Once our stator is wound, each slot still has an open mouth and an empty lane where the winding needle ran. Two coils of different phases face each other across that lane. One part should close the mouth and keep the phases apart, coil heads included.

From the motor's axis: the teeth are 4.5 mm wide and 30° apart, and the mouth is 2.8 mm wide at radius 18. Film 0.25 mm thick lines the slot and turns in under the tooth shoes. Measured along a tooth, the undersides of the shoes slope from the mouth to the tooth's flanks at radius 19, the coils fill radius 20 to 28.5, and the film on the floor lies at 28.75. The lane is 2.4 mm wide. The stack is 70 mm long, with coil heads 8 mm beyond each end. A rotor turns in the 34 mm bore.

The winding may reach 120 °C and is varnished afterwards. Order quantity is 6,000 a year, for 500 motors.

Closing the mouth and parting the phases are both done along the whole slot, so one constant section can do them: a T, slid in from the end.

Its head lies on the film's turned-in lips, between the shoes and the coils. It is wider than the mouth and cannot fall into the bore. Its stem fills the needle's lane and ends just short of the film on the slot's floor. At 2.2 mm in a 2.4 mm lane it has 0.1 mm on each side, so it goes in without scraping the enamel, and varnish fills the rest.

The head needs such play too. With its underside at radius 20, right on the coils, and the stem's end at 28.75, the T would just fill the height between the film's lips and the film on the floor, and could scrape the enamel or jam. Sides 2.5 mm from each tooth's middle line would lie right on the film along the teeth. So the head's underside is at radius 19.9 and the stem's end at 28.65, both measured along a tooth, and the head's sides are 2.6 mm from the teeth's middle lines. That gives 0.1 mm at each, which varnish fills too. The stem still reaches past the coils, which end at 28.5.

The length is 70 + 2 × 8 = 86 mm, which carries the barrier right to the ends of the coil heads.

Phenolic laminate insulates, stays stiff at 120 °C and is stiff enough to be pushed in lengthwise. It comes as profiled strip and is only cut to length.

The model, in CadQuery:

```python
"""Slot wedge. A T: its head lies on the liner's lips and shuts the slot, and its stem parts the two phases from head to head."""

import math
import cadquery as cq

STATOR_BORE = 34
SHEET = 0.5
SHEETS = 140
STACK = SHEET * SHEETS
TEETH = 12
TOOTH_WIDE = 4.5
TOOTH_SPAN = (19, 29)  # parallel flanks, from the shoe to the yoke
SLOT_MOUTH = (18, 2.8)  # radius and width, for a winding needle of 2
SEPARATOR = 2.2  # the wedge's stem, which parts the two coils of a slot
LINER = 0.25
COIL_SPAN = (20, 28.5)
COIL_HEAD = 8
PLAY = 0.1  # from the head to the coils and the film beside it, and from the stem's end to the film on the floor


def polar(radius, angle):
    return radius * math.cos(math.radians(angle)), radius * math.sin(math.radians(angle))


HALF_PITCH = 180 / TEETH
COIL_INNER = TOOTH_WIDE / 2 + LINER  # half the width of the coil's window


def in_slot(radial, beside):
    """A point given from a tooth's middle line, seen from the middle line of the next slot."""
    c, s = polar(1, HALF_PITCH)
    return radial * c + beside * s, beside * c - radial * s


def both_flanks(points):
    """A slot's outline from its lower flank; the last point lies on the middle line."""
    return points + [(x, -y) for x, y in points[-2::-1]]


def slot_floor(radial):
    return radial / polar(1, HALF_PITCH)[0], 0


SLOT = both_flanks([
    (STATOR_BORE / 2 - 1.5, -SLOT_MOUTH[1] / 2), (SLOT_MOUTH[0], -SLOT_MOUTH[1] / 2),
    in_slot(TOOTH_SPAN[0], TOOTH_WIDE / 2), in_slot(TOOTH_SPAN[1], TOOTH_WIDE / 2), slot_floor(TOOTH_SPAN[1]),
])
SHOE = (cq.Vector(SLOT[2]) - cq.Vector(SLOT[1])).normalized()  # along the underside of a tooth's shoe
LIP_ANGLE = math.degrees(SHOE.getAngle(cq.Vector(in_slot(1, 0))))
WEDGE_LONG = STACK + 2 * COIL_HEAD


def liner_line(t):
    """So far off the iron: from the slot's mouth under the shoe, along the flank, to the middle of the floor."""
    edge = (SLOT[1][0] - t * SHOE.y, SLOT[1][1] + t * SHOE.x)
    heel = in_slot(TOOTH_SPAN[0] + t * math.tan(math.radians(LIP_ANGLE / 2)), TOOTH_WIDE / 2 + t)
    return [edge, heel, in_slot(TOOTH_SPAN[1] - t, TOOTH_WIDE / 2 + t), slot_floor(TOOTH_SPAN[1] - t)]


def on_stem(radial):
    """Where the stem's flank lies so far out along the tooth beside it."""
    c, s = polar(1, HALF_PITCH)
    return (radial - s * SEPARATOR / 2) / c, -SEPARATOR / 2


HEAD_SIDE = COIL_INNER + PLAY  # from the tooth's middle line
HEAD_HEEL = TOOTH_SPAN[0] + LINER * math.tan(math.radians(LIP_ANGLE / 2)) - PLAY / math.tan(math.radians(LIP_ANGLE))  # where that side meets the film's lip
HEAD_UNDERSIDE = COIL_SPAN[0] - PLAY
WEDGE_FLANK = [liner_line(LINER)[0], in_slot(HEAD_HEEL, HEAD_SIDE), in_slot(HEAD_UNDERSIDE, HEAD_SIDE), on_stem(HEAD_UNDERSIDE), on_stem(TOOTH_SPAN[1] - LINER - PLAY)]
WEDGE_OUTLINE = WEDGE_FLANK + [(x, -y) for x, y in WEDGE_FLANK[::-1]]

result = cq.Workplane("XY").polyline(WEDGE_OUTLINE).close().extrude(WEDGE_LONG)
```
